Carries a small tilting solar panel above a toy. Origin: hinge axis, which runs along x; y to the rear, z up.

- Panel arm: 3.4 thick, x ±1.7, round end of radius 2.8, flat faces 2.8 either side of the axis. It points to -y and tilts up from 0 to 60 degrees. This part shares both end stops with a matching cheek.
- Hinge pin: steel, 2 x 8 mm, from x -2.9 to 5.1. It must not turn or wander.
- Matching cheek: lies on the +x side and meets this part at x = 0. Its 2.5 mm pin, 2.8 long, enters at (y 5.2, z 2). It also grips the hinge pin, in a blind hole from x 1.8 to 5.3.
- Socket below: 4 (x) by 6.1 (y) at its floor, with a crush rib low on each wall to grip a tenon of 3.9 by 6; centred at x -1.95, y 0.2; mouth at z -14.6, floor at z -19.6.
- Loads: 45 N pushing it into the socket; a 5 N sideways knock at the hinge.
- 200,000 a year, indoor toy.

The arm has to sit in a fork, but a one-piece fork would need a slide in the tool, for its slot or for the pin's hole. So this ABS part is half of the fork: one cheek, 2.1 mm thick, with a spacer that reaches to x = 0. The tool parts at the cheek's inner face.

The spacer is cut to the arm's outline at 0 and at 60 degrees, and the faces that remain are the end stops. The cheek stands 0.1 mm off the arm, so friction is left to the pin.

The pin sits 1.1 mm deep in a gripping hole and ends on a step; behind it a 1.2 mm hole runs through. A second gripping hole takes the matching cheek's pin.

The stem is as thick as the socket allows, 3.9 x 6 mm. A 5 N knock gives 5 x 14.6 / 15.2 = 5 MPa at the socket's mouth, low for ABS. It ends in a tenon 5 mm long with a chamfered tip. The cheek's top has a small notch.

The part in build123d (millimetres):

```python
"""Panel post."""

import math
from build123d import *

WALL, RIB = 1.3, 1.0
DRAFT = 1
CRUSH, SLIP = 0.08, 0.1  # a push fit is tight on three flats or on crush ribs, and clear elsewhere
PLAY = 0.2
SEAM = 0.1  # gap between the arm and each cheek
LEAD_IN = 0.3
PEG_D = 2.5
RING_Z = 40
RING_H = 9.3
SHAFT_D = 2
PIN_STEP_D = 1.2
CENTRE = (0, 0)
CASE_H = RING_H - WALL
HINGE_AT, TILT = (-12.5, 26.4, 67.6), 60
ARM_R = 2.8
ARM_T = 3.4
KNUCKLE_R, KNUCKLE_T, BARREL_AT = 3.4, 3.9, (5.2, 2)
POST_Y, POST_W, POST_SEAT, POST_NECK = 26.6, 6, 5, -8
PIN_END = -2.9
STOP_REACH = 4
POST_NOTCH, POST_NOTCH_X = (1.2, 2.8, 2.2, 5), 2.7  # in the top of each cheek, from this far out
POST_WEB = [(-KNUCKLE_R, 0), (-KNUCKLE_R, -4.8), (3.2, -4.8), (7, -0.8), (2.6, 3.3), (0, 3.3)]
CHEEK_X = ARM_T / 2 + SEAM  # inner face of each cheek


def rectangle(x0, x1, y0, y1, corner=0):
    with BuildSketch() as outline:
        with Locations(((x0 + x1) / 2, (y0 + y1) / 2)):
            Rectangle(abs(x1 - x0), abs(y1 - y0))
        if corner:
            fillet(outline.vertices(), corner)
    return outline.sketch


def about(at, length, width, corner=0):
    return rectangle(at[0] - length / 2, at[0] + length / 2, at[1] - width / 2, at[1] + width / 2, corner)


def circle(at, d):
    with BuildSketch() as outline:
        with Locations(at):
            Circle(d / 2)
    return outline.sketch


def polygon(points, inset=0):
    with BuildSketch() as outline:
        with BuildLine():
            Polyline(*points, close=True)
        make_face()
        if inset:
            offset(amount=-inset, kind=Kind.INTERSECTION)
    return outline.sketch


def hexagon(across_flats, at=CENTRE):
    with BuildSketch() as outline:
        with Locations(at):
            RegularPolygon(across_flats / 2, 6, major_radius=False)
    return outline.sketch


def prism(outline, start, end, taper=DRAFT, plane=Plane.XY):
    """An outline drawn out from one level to another, narrowing by the draft."""
    way = plane.z_dir * math.copysign(1, end - start)
    base = plane.offset(start) * outline
    with BuildPart() as solid:
        extrude(base, amount=abs(end - start), dir=way)
        if taper:
            sides = [f for f in solid.faces() if abs(f.normal_at().dot(way)) < 0.01]
            draft(sides, Plane(plane.offset(start).origin, z_dir=way), taper)
    return solid.part


def raise_up(outline, start, end, taper=DRAFT, plane=Plane.XY):
    add(prism(outline, start, end, taper, plane))


def cut_out(outline, start, end, taper=DRAFT, plane=Plane.XY):
    add(prism(outline, start, end, taper, plane), mode=Mode.SUBTRACT)


def peg(outline, start, end, plane=Plane.XY, taper=0):
    """A peg or tenon with a lead-in at its tip."""
    with BuildPart() as solid:
        raise_up(outline, start, end, taper, plane)
        chamfer(solid.faces().sort_by(Axis(plane.origin, plane.z_dir))[-1 if end > start else 0].edges(), LEAD_IN)
    add(solid.part)


def lead_in(at, d, mouth, inward, plane=Plane.XY, size=LEAD_IN):
    """The cone that opens a hole's mouth."""
    depth = size + SLIP
    with BuildPart() as cone:
        with Locations(Plane((plane * Pos(*at, mouth)).position, z_dir=plane.z_dir * math.copysign(1, inward - mouth))):
            Cone(d / 2 + size, d / 2 + size - depth, depth, align=(Align.CENTER, Align.CENTER, Align.MIN))
    return cone.part


def peg_pin(at, mouth, end, plane=Plane.XY, d=PEG_D, crush=CRUSH):
    """A six-sided hole for a round peg or shaft. Every other flat is tight, so that its boss gives in bending."""
    with BuildSketch() as outline:
        add(hexagon(d + SLIP, at))
        with Locations(at):
            RegularPolygon((d - crush) / 2, 3, major_radius=False, rotation=30, mode=Mode.INTERSECT)
    return prism(outline.sketch, mouth, end, 0, plane) + lead_in(at, d, mouth, end, plane)


def peg_hole(at, mouth, end, plane=Plane.XY, d=PEG_D, crush=CRUSH):
    add(peg_pin(at, mouth, end, plane, d, crush), mode=Mode.SUBTRACT)


def post_head(hand):
    """Half of the fork: a cheek, and a spacer with the two faces that stop the arm."""
    with BuildSketch() as cheek:
        add(polygon(POST_WEB))
        with Locations(CENTRE, BARREL_AT):
            Circle(KNUCKLE_R)
    with BuildSketch() as spacer:
        add(cheek.sketch)
        lip = [Vector(-STOP_REACH, ARM_R + rise).rotate(Axis.Z, -TILT) for rise in (0, RIB)]
        add(polygon([CENTRE, BARREL_AT, (BARREL_AT[0], BARREL_AT[1] + KNUCKLE_R), *[(at.X, at.Y) for at in lip[::-1]]]))
        Circle(ARM_R + PLAY, mode=Mode.SUBTRACT)
        for angle in (0, -TILT):
            with Locations(Rot(0, 0, angle)):
                add(rectangle(-3 * ARM_R, 0, -ARM_R, ARM_R), mode=Mode.SUBTRACT)
    with BuildPart() as head:
        raise_up(cheek.sketch, hand * CHEEK_X, hand * KNUCKLE_T, plane=Plane.YZ)
        raise_up(spacer.face(), hand * CHEEK_X, 0, 0, Plane.YZ)
        cut_out(rectangle(*POST_NOTCH), hand * KNUCKLE_T, hand * POST_NOTCH_X, plane=Plane.YZ)
    return head.part


foot, y = RING_Z + CASE_H - HINGE_AT[2], POST_Y - HINGE_AT[1]
stem = [(y - POST_W / 2, foot + POST_SEAT), (y + POST_W / 2, foot + POST_SEAT), POST_WEB[2], POST_WEB[1], (y - POST_W / 2, POST_NECK)]
with BuildPart() as post:
    add(post_head(-1))
    for end in (0, -KNUCKLE_T):
        raise_up(polygon(stem) + rectangle(y - POST_W / 2, y + POST_W / 2, POST_NECK, -KNUCKLE_R), -CHEEK_X, end, DRAFT * bool(end), Plane.YZ)
    peg(about((-KNUCKLE_T / 2, y), KNUCKLE_T, POST_W), foot + POST_SEAT + LEAD_IN, foot)
    peg_hole(BARREL_AT, 0, -KNUCKLE_T, Plane.YZ)
    peg_hole(CENTRE, -CHEEK_X, PIN_END, Plane.YZ, SHAFT_D)
    cut_out(circle(CENTRE, PIN_STEP_D), PIN_END, -KNUCKLE_T, 0, Plane.YZ)

result = post.part
```
